A thermal camera needs a housing that protects it at the nose of a quadcopter and lets it tilt by 30 degrees.

All sizes are from the tilt axis, which runs across the body.
- The camera's case is a 20 mm cube, from 4 mm behind the axis to 16 mm ahead. It has an M2 thread in each side, on the axis.
- A 16 mm barrel goes on to 38.8 mm ahead, and a 13.4 mm lens nose to 41 mm. The plug is at the back.
- The housing swings between two plates, 26.4 mm apart. Each has a slot for a clamp screw, 28 mm from the axis and 15 degrees below level when the camera is level.
- Behind the axis, round posts begin at 15.8 mm. Nothing may touch them at any tilt.
- The camera must not rattle: 28 g, shaken at 20 g.
- 20,000 a year.

The clamp screws need material well ahead of the camera's case, so the housing is a tube, 26.2 mm wide and 48 mm long, open at the back for the camera and its plug. It ends 7 mm behind the axis, so its rear corners swing clear of the posts. It is 34.6 mm high.

I mould it in glass-filled nylon. The face is 2.2 mm thick, roof and floor 2 to 2.5 mm, and the sides about 3 mm. One slide forms the room and another the face. The room widens to the rear for draft, which would leave the camera loose. So two side seats and two narrow ribs, cut without draft over the case's length, grip it with 0.04 mm of crush a side. They end in a shoulder that sets its depth. The barrel would also meet the inside of a plain face, at 38.8 mm, with no gap: a barrel slightly too long would keep the case off the shoulder and its threads out of line with the pivot holes. So the face has a recess inside, round the opening, 17 mm across and 0.3 mm deep, which leaves it 1.9 mm thick there.

The pivot holes are 2.2 mm, so the M2 screws pull plates, housing and case together. Inner ribs thicken the wall to 5.3 mm where the clamp screws cut their thread. The lens looks through a 13.6 mm opening, with a raised guard ring round it.

CAD program (FreeCAD, mm):

```python
"""Camera shroud. About the tilt axis. Roof and floor fall away from the middle, for draft."""

from math import cos, radians, sin, tan
import FreeCAD as App
import Part
from FreeCAD import Vector

DRAFT = 1
TILT = 30
PIVOT_HOLE = 2.2  # for the M2 side screws of the camera
SHROUD_W, SHROUD_H, SHROUD_R, SHROUD_FRONT, SHROUD_REAR = 26.2, 34.6, 6, -41, 7  # front and rear: from the pivot
SHROUD_EDGE = 0.8  # the radius round its face
SHROUD_WALL, APERTURE_D, GUARD_D, GUARD_RIB, GUARD_PROUD, GUARD_TAB = 2.2, 13.6, 23.6, 1, 0.5, 3
CAMERA_W = 20
CAMERA_REAR = 4
BARREL_D = 16
BARREL_RECESS_D, BARREL_GAP = 17, 0.3  # inside the face, so that the shoulder alone sets the camera's depth
SEAT_W, SEAT_RIB, SEAT_PROUD, SEAT_CRUSH = 6, 2, 0.5, 0.04  # side seats and crush ribs that grip its case
CLAMP_R = 28
CLAMP_PILOT = 1.8
CLAMP_RIB = (4.6, 2.3)
CLAMP_AT = (-CLAMP_R * cos(radians(TILT / 2)), -CLAMP_R * sin(radians(TILT / 2)))  # y and z from the pivot
FORWARD = Vector(0, -1, 0)


def both_sides(*places):
    return [(side * x, y) for x, y in places for side in (1, -1)]


def rectangle(y, width, height, radius=0, at=(0, 0)):
    """A wire across the y axis, centred at (x, z), with rounded corners if there is a radius."""
    corners = [(1, 1), (-1, 1), (-1, -1), (1, -1)]
    centres = [Vector(at[0] + i * (width / 2 - radius), y, at[1] + k * (height / 2 - radius)) for i, k in corners]
    if not radius:
        return Part.makePolygon(centres + centres[:1])
    arcs = []
    for n, centre in enumerate(centres):
        angles = [radians(90 * n + turn) for turn in (0, 45, 90)]
        arcs.append([centre + Vector(radius * cos(a), 0, radius * sin(a)) for a in angles])
    edges = []
    for arc, following in zip(arcs, arcs[1:] + arcs[:1]):
        edges.append(Part.Arc(*arc).toShape())
        edges.append(Part.LineSegment(arc[2], following[0]).toShape())
    return Part.Wire(edges)


def tapered(start, end, taper, width, height, radius=0, at=(0, 0)):
    """A block from y = start to y = end that narrows by the taper on every side."""
    inset = abs(end - start) * tan(radians(taper))
    far = rectangle(end, width - 2 * inset, height - 2 * inset, radius - inset if radius else 0, at)
    return Part.makeLoft([rectangle(start, width, height, radius, at), far], True, True)


def edges_at(shape, y):
    return [e for e in shape.Edges if abs(e.CenterOfMass.y - y) < 1e-5]


def shroud_room(past=0):
    """The room for the camera, which widens toward the open rear."""
    front = SHROUD_FRONT + SHROUD_WALL
    room = tapered(front, SHROUD_REAR + past, -DRAFT / 2,
                   CAMERA_W - 0.2, SHROUD_H - 2 * SHROUD_WALL - 0.6, SHROUD_R - SHROUD_WALL)
    return room.makeFillet(0.8, edges_at(room, front))


half, high = SHROUD_W / 2, SHROUD_H / 2
fall = high - half * tan(radians(DRAFT))
crest, grip = CAMERA_W / 2 - SEAT_PROUD, CAMERA_W - 2 * SEAT_CRUSH

corners = [(0, -high), (half, -fall), (half, fall), (0, high), (-half, fall), (-half, -fall), (0, -high)]
outline = Part.makePolygon([Vector(x, SHROUD_REAR, z) for x, z in corners])
shroud = Part.Face(outline).extrude(FORWARD * (SHROUD_REAR - SHROUD_FRONT))
long_edges = [e for e in shroud.Edges
              if abs(abs(e.CenterOfMass.x) - half) < 1e-5 and abs(abs(e.CenterOfMass.z) - fall) < 1e-5]
shroud = shroud.makeFillet(SHROUD_R, long_edges)
shroud = shroud.makeFillet(SHROUD_EDGE, edges_at(shroud, SHROUD_FRONT))
shroud = shroud.cut(shroud_room(1))

# ribs for the clamp screws
ribs = [tapered(SHROUD_FRONT + 1, CLAMP_AT[0] + CLAMP_RIB[0] / 2, DRAFT / 2, 2 * CLAMP_RIB[1], CLAMP_RIB[0], 1, place)
        for place in both_sides((CAMERA_W / 2, CLAMP_AT[1]))]
shroud = shroud.multiFuse(ribs).removeSplitter()

# a seat on each side, and a rib on roof and floor
seats = [tapered(SHROUD_FRONT + 1, SHROUD_REAR, DRAFT / 2, SEAT_RIB, SEAT_W, at=place)
         for place in both_sides((crest + SEAT_RIB / 2, 0))]
for side in (1, -1):
    seats.append(tapered(SHROUD_FRONT + 1, SHROUD_REAR, DRAFT / 2, SEAT_RIB, fall - 1 - crest,
                         at=(0, side * (crest + fall - 1) / 2)))
shroud = shroud.multiFuse(seats).removeSplitter()

# along the case they have no draft, and end in a shoulder
shroud = shroud.cut(Part.makeBox(grip, CAMERA_W, grip, Vector(-grip / 2, CAMERA_REAR - CAMERA_W, -grip / 2)))
# lead-in
lead_in = Part.makeLoft([rectangle(CAMERA_REAR, grip, grip), rectangle(SHROUD_REAR, grip + 0.6, grip + 2)], True, True)
shroud = shroud.cut(lead_in)

# lens guard: ring, four spokes and a tab
face = Vector(0, SHROUD_FRONT, 0)
ring = Part.makeCylinder(GUARD_D / 2, GUARD_PROUD, face, FORWARD)
ring = ring.cut(Part.makeCylinder(GUARD_D / 2 - GUARD_RIB, GUARD_PROUD, face, FORWARD))
guard = [Part.makeCylinder(APERTURE_D / 2 + GUARD_RIB, GUARD_PROUD, face, FORWARD)]
spoke = Part.makeBox(GUARD_D - GUARD_RIB, GUARD_PROUD, GUARD_RIB,
                     Vector(-(GUARD_D - GUARD_RIB) / 2, SHROUD_FRONT - GUARD_PROUD, -GUARD_RIB / 2))
for turn in (45, -45):
    guard.append(spoke.rotated(Vector(0, 0, 0), Vector(0, 1, 0), turn))
guard.append(Part.makeBox(GUARD_TAB, GUARD_PROUD, GUARD_TAB,
                          Vector(-GUARD_TAB / 2, SHROUD_FRONT - GUARD_PROUD, -GUARD_D / 2 - GUARD_TAB + GUARD_RIB / 2)))
guard = ring.multiFuse(guard).removeSplitter()
shroud = shroud.fuse(guard).removeSplitter()

depth = SHROUD_WALL + 0.5
shroud = shroud.cut(Part.makeCylinder(APERTURE_D / 2, 2 * depth, Vector(0, SHROUD_FRONT + depth, 0), FORWARD))
# recess ahead of the barrel
shroud = shroud.cut(Part.makeCylinder(BARREL_RECESS_D / 2, 2 * BARREL_GAP,
                                      Vector(0, SHROUD_FRONT + SHROUD_WALL + BARREL_GAP, 0), FORWARD))

for side in (1, -1):
    for diameter, (y, z) in ((PIVOT_HOLE, (0, 0)), (CLAMP_PILOT, CLAMP_AT)):
        shroud = shroud.cut(Part.makeCylinder(diameter / 2, half - BARREL_D / 4,
                                              Vector(side * half, y, z), Vector(-side, 0, 0)))

result = shroud.removeSplitter()
Part.show(result)
```
